Two upright plates hold the camera in the nose of a small quadcopter and take the first knock. Both are the same part, so 4,000 are needed a year. Heights are from the lower deck's top face; distances run forward from the middle of the deck slots.

- Lower deck 2.0 thick, front edge at 4.6 forward. Upper deck 1.5 thick, its underside at 20.0, set by posts.
- Both decks have a slot 5.0 x 1.6 with round ends.
- The camera is 14.0 wide, weighs 2 g, and has an M2 thread 3 deep in each side. Its pivot is 5.3 forward and 9.3 up.
- It must tilt from level to 40 degrees up, and slide a few millimetres fore and aft.
- The lens is 8.8 across and reaches 10.2 ahead of the pivot.
- Propeller tips pass 11.3 from the aircraft's centreline.

Everything this plate does lies in its outline, so it is routed from 1.5 mm phenolic laminate. With the camera between them, the pair is 17 wide, and the screw heads still clear the propellers.

One tab goes up and one down, each as high as its deck is thick. A tab 3.9 long just enters the slot's round ends, which locates it fore and aft. The shoulders stand 20.05 apart against posts of 20.0, so the decks clamp the plate without a screw. Small round reliefs in the inner corners let the shoulders seat.

The pivot slot is 7.4 x 2.2 and gives an M2 screw 5.2 of travel. Tightening the screw squeezes the plate on to the camera and holds the tilt.

The nose runs to a blunt point 18.8 forward as a guard. With the camera level, the lens lip still shows 1.2 ahead of the sloping edge; sliding the camera back covers it. A second slot and a small hole complete the plate.

The part in build123d (millimetres):

```python
"""Camera plate. Drawn flat: x runs aft from the aircraft's middle, so the nose points to -x, and y is the height.
The middle of the deck slots is at x = -31.4 and the lower deck's top face at y = 4."""

from math import radians, tan
from build123d import *

M2_CLEAR = 2.2
HEAD_H = 2.0
PLATE_T, THIN_T, POST_H = 2.0, 1.5, 20.0
BELLY = HEAD_H
DECK = BELLY + PLATE_T
ROOF = DECK + POST_H
TOP = ROOF + THIN_T
NOSE_Y = -36.0
TAB_Y = -31.4
TAB_L = 3.9
TAB_RELIEF_R, TAB_PLAY = 0.45, 0.2
CHEEK_PINCH = 0.05  # the plates stand this much higher than the posts, so that the decks clamp them
CHEEK_CHIN, CHEEK_TIP, CHEEK_BROW = -45.8, (-50.5, 7.3), -42.6
PIVOT_Z = 13.3
CHEEK_SLOTS = [((-38.0, PIVOT_Z), 7.4, M2_CLEAR, 0), ((-38.2, 20.3), 4.2, 1.9, -15)]  # middle, length, width, slope
CHEEK_HOLE, CHEEK_HOLE_D = (-44.3, 6.1), 2.0


def rounded(corners):
    """A face through corners (x, y, radius): straight edges with a tangent arc at each corner."""
    points = [Vector(x, y) for x, y, _ in corners]
    if sum(a.cross(b).Z for a, b in zip(points, points[1:] + points[:1])) < 0:
        return rounded(corners[::-1])
    ends, edges = [], []
    for before, here, after, (_, _, radius) in zip(points[-1:] + points, points, points[1:] + points[:1], corners):
        back, on = (before - here).normalized(), (after - here).normalized()
        setback = radius / tan(radians(back.get_angle(on)) / 2)
        ends.append((here + back * setback, here + on * setback))
        if radius:
            edges.append(Edge.make_tangent_arc(ends[-1][0], -back, ends[-1][1]))
    edges += [Edge.make_line(a[1], b[0]) for a, b in zip(ends, ends[1:] + ends[:1])]
    face = Face(Wire(edges))
    return face if face.normal_at().Z > 0 else -face


fore, aft, step, brow = TAB_Y - TAB_L / 2, TAB_Y + TAB_L / 2, NOSE_Y - TAB_PLAY, ROOF + CHEEK_PINCH
with BuildPart() as plate:
    with BuildSketch():
        add(rounded([(CHEEK_CHIN, BELLY, 1), (step, BELLY, 0.3), (step, DECK, 0), (fore, DECK, 0), (fore, BELLY, 0.3), (aft, BELLY, 0.3),
                     (aft, TOP, 0.3), (fore, TOP, 0.3), (fore, brow, 0), (CHEEK_BROW, brow, 1), (*CHEEK_TIP, 1.5)]))
        with Locations((step + TAB_RELIEF_R, DECK), (fore - TAB_RELIEF_R, DECK), (fore - TAB_RELIEF_R, brow)):
            Circle(TAB_RELIEF_R, mode=Mode.SUBTRACT)
        for middle, length, width, slope in CHEEK_SLOTS:
            with Locations(middle):
                SlotOverall(length, width, rotation=slope, mode=Mode.SUBTRACT)
    extrude(amount=THIN_T)
    with Locations(CHEEK_HOLE):
        Hole(CHEEK_HOLE_D / 2)

result = plate.part
```
